Four keys of a handheld remote need a part that passes a thumb's press on to four switches on the board and springs back. 6,000 a year.

The part lies between the front shell's inner face and the board, 5 mm apart. The board is screwed to this shell. The shell is 2 mm thick, with a 1.5 mm face plate on it. x is from the remote's centre line, and z, upward, from a line 20 mm below its top end:

- Windows, round-ended, in shell and plate: 15.6 × 11.6 at (−22, −22) and (0, −22); 11.6 × 6.6 at (22, −18) and (22, −27).
- A switch stands under the middle of each window, 2.5 mm high, with 0.4 mm of travel.
- The display module ends at z = −12.5. The shell's side walls slope from x = ±30 at z = −33 to ±51 at z = −13.5.

Fingers will be wet and sometimes greasy with sun cream. No screws are available for it.

One silicone moulding makes all four keys, their springs and a barrier against drips. Silicone stays supple and bears water and sun cream.

A mat 1 mm thick lies against the shell. A rim 1.2 mm wide runs round it and stands on the board, 5 mm away, so the board, once screwed to the front shell, traps the mat without screws of its own. The mat is 62 to 66 mm wide and 18 mm high, which fits between the sloping walls and below the display.

The keys are 0.3 mm smaller than their windows all round. They rise 5 mm from the mat, so they stand 1.5 mm proud of the face plate, with edges rounded to 1 mm.

Behind each key a 3 mm plunger ends 0.1 mm short of its switch. The switch isn't held down at rest, and a press of half a millimetre works it. The mat bends round the key and lifts it again.

The two small keys need a thinner mat. A rim 1.2 mm wide would stand 0.3 mm from the upper one and 0.4 mm from the lower one, too little for a mat 1 mm thick to bend in. Pressed by 0.5 mm, they would tip about that edge, 3 mm from their middle, and shift by 0.5 / 3 × 3.5 = 0.6 mm at the plate's face, where they have 0.4 mm of room, so they would rub and might stick. So the mat is 0.4 mm thick behind each small key and for 0.9 mm all round it. This takes the rim down to 0.6 mm beside the upper key and 0.7 mm beside the lower one.

The rim holds only one long edge of each small key, and that edge would still lag behind the other. So a rib between the two keys stands on the board as the rim does. The keys are 3 mm apart and the rib is 1.2 mm wide between them, which leaves (3 − 1.2) / 2 = 0.9 mm to bend in on that side too. Both long edges then give alike, and the key goes in level. The board's designer is asked to keep the strip under the rib, 11 × 1.6 mm about (22, −22.5), free of parts.

The model, in build123d:

```python
"""Keypad."""

import math
from build123d import *

REMOTE_T = 14
REMOTE_WALL = 2
KEYS = [(-22, -22, 15, 11), (0, -22, 15, 11), (22, -18, 11, 6), (22, -27, 11, 6)]  # x, z, width, height
REMOTE_BOARD_Y = -7
SWITCH_H = 2.5


def across(axis, at):
    return {"x": Plane.YZ.offset(at), "y": Plane.XZ.offset(-at), "z": Plane.XY.offset(at)}[axis]


def along(axis, length=1):
    return Vector(*(length * (axis == a) for a in "xyz"))


def rect(u0, u1, v0, v1, r=0):
    return [(u0, v0, r), (u1, v0, r), (u1, v1, r), (u0, v1, r)]


def centred(w, h, r=0, at=(0, 0)):
    return rect(at[0] - w / 2, at[0] + w / 2, at[1] - h / 2, at[1] + h / 2, r)


def both_sides(half):
    return [*half, *((-c[0], *c[1:]) for c in reversed(half))]


def neighbours(corners):
    points = [Vector(*c[:2]) for c in corners]
    return [(points[k - 1], p, points[(k + 1) % len(points)], corners[k][2] if len(corners[k]) > 2 else 0) for k, p in enumerate(points)]


def grown(corners, by):
    """The same outline, moved outward by so much."""
    sense = math.copysign(1, sum(p.cross(b).Z for _, p, b, _ in neighbours(corners)))
    moved = []
    for a, p, b, r in neighbours(corners):
        into, onward = (p - a).normalized(), (b - p).normalized()
        n, m = (Vector(t.Y, -t.X) * sense for t in (into, onward))
        q = p + (n + m) * (by / (1 + n.dot(m)))
        moved.append((q.X, q.Y, r and max(r + by * math.copysign(1, into.cross(onward).Z * sense), 0.3)))
    return moved


def outline(corners):
    """A closed wire of lines and corner arcs."""
    ends = []
    for a, p, b, r in neighbours(corners):
        back, onward = (a - p).normalized(), (b - p).normalized()
        half = math.acos(max(-1, back.dot(onward))) / 2
        reach = r / math.tan(half)
        ends.append((p + back * reach, r and p + (back + onward).normalized() * (r / math.sin(half) - r), p + onward * reach, r))
    edges = []
    for (start, middle, end, r), following in zip(ends, ends[1:] + ends[:1]):
        edges += [Edge.make_three_point_arc(start, middle, end)] if r else []
        edges += [Edge.make_line(end, following[0])] if (end - following[0]).length > 1e-6 else []
    return Wire(edges)


def lean_in(length, draft):
    return abs(length) * math.tan(math.radians(draft))


def prism(axis, start, end, corners, draft=0, edge=0):
    """An outline extruded from start to end; it narrows by the draft, and its far edge may be rounded."""
    base = across(axis, start) * outline(corners)
    if draft:
        solid = Solid.make_loft([base, across(axis, end) * outline(grown(corners, -lean_in(end - start, draft)))], ruled=True)
    else:
        solid = Solid.extrude(Face(base), along(axis, end - start))
    return solid.fillet(edge, solid.faces().sort_by(Axis((0, 0, 0), along(axis, end - start)))[-1].edges()) if edge else solid


def pin(axis, start, end, d, at=(0, 0), draft=0):
    """A boss or hole of diameter d at start; it narrows by the draft."""
    base = Plane(across(axis, start).from_local_coords(at), z_dir=along(axis, end - start))
    if draft:
        return Solid.make_cone(d / 2, d / 2 - lean_in(end - start, draft), abs(end - start), base)
    return Solid.make_cylinder(d / 2, abs(end - start), base)


def key_outline(x, z, w, h, by=0):
    return grown(centred(w, h, h / 2 - 0.3, (x, z)), by)


inside, mat = REMOTE_WALL - REMOTE_T, both_sides([(31, -31.6, 2), (33, -13.5, 1)])
with BuildPart() as keypad:
    add(prism("y", inside, REMOTE_BOARD_Y, mat) - prism("y", inside + 1, REMOTE_BOARD_Y, grown(mat, -1.2)))
    # the small keys: a rib between them stands on the board, and a thin mat round each lets it go in level
    add(prism("y", inside + 0.5, REMOTE_BOARD_Y, centred(11, 1.6, at=(22, -22.5))))
    add([prism("y", inside + 0.4, REMOTE_BOARD_Y + 1, key_outline(*key, 0.9)) for key in KEYS[2:]], mode=Mode.SUBTRACT)
    add([prism("y", inside, -REMOTE_T - 3, key_outline(*key), 2, 1) for key in KEYS])
    add([pin("y", inside, REMOTE_BOARD_Y - SWITCH_H - 0.1, 3, key[:2]) for key in KEYS])  # plungers over the switches

result = keypad.part
```
